Sprung wire clips press heat sinks onto chips. Each end of a clip hooks under a fixed point on the circuit board, and this part is that point.

- Clip wire: up to 1.3 mm in diameter. Its V-shaped hook is pressed down and sprung sideways under this part, and pulls up on it.
- The hook must bear 8.2 mm above the board, since this height sets the clip's force.
- Pull: 9 N upward, for life, beside chips at up to 95 °C.
- Board: 2.4 mm thick, with two plated 1.0 mm holes 4 mm apart, soldered together with the other parts.
- Needed: 160,000 a year.

A staple of round wire gives the hook a smooth bar and fits plain drilled holes. At this volume it is bought ready-made and tinned for soldering.

The wire is 0.8 mm thick, which leaves 0.2 mm of play in the 1.0 mm holes. The legs stand 4 mm apart, so 3.2 mm is free between them for a 1.3 mm hook. Bends of 1.5 mm radius on the wire's centre line leave a short straight piece in the middle, where the hook lies.

Even with the bar taken as simply supported, 9 N in the middle gives 9 x 4 / 4 = 9 Nmm, or 180 MPa in 0.8 mm wire.

A collar on each leg, 1.5 mm wide and 0.4 mm high, can't enter the hole. It stands on the board, so the bar's height doesn't depend on how the anchor is pushed in. The tails come 1 mm out below for the solder.

The part in CadQuery (millimetres):

```python
"""Anchor."""

import cadquery as cq

BOARD_T = 2.4
TAIL_L = BOARD_T + 1
ANCHOR_W = 4
ANCHOR_H = 8.2
ANCHOR_WIRE = 0.8

top, y = ANCHOR_H + ANCHOR_WIRE / 2, ANCHOR_W / 2
radius = 1.5

path = (
    cq.Workplane("YZ")
    .moveTo(-y, -TAIL_L)
    .lineTo(-y, top - radius)
    .tangentArcPoint((radius, radius))
    .lineTo(y - radius, top)
    .tangentArcPoint((radius, -radius))
    .lineTo(y, -TAIL_L)
)
wire = cq.Workplane("XY", origin=(0, -y, -TAIL_L)).circle(ANCHOR_WIRE / 2).sweep(path)

# it stands on a collar on each leg
collars = cq.Workplane("XY").pushPoints([(0, -y), (0, y)]).circle(0.75).extrude(0.4)
anchor = wire.union(collars)

result = anchor
```
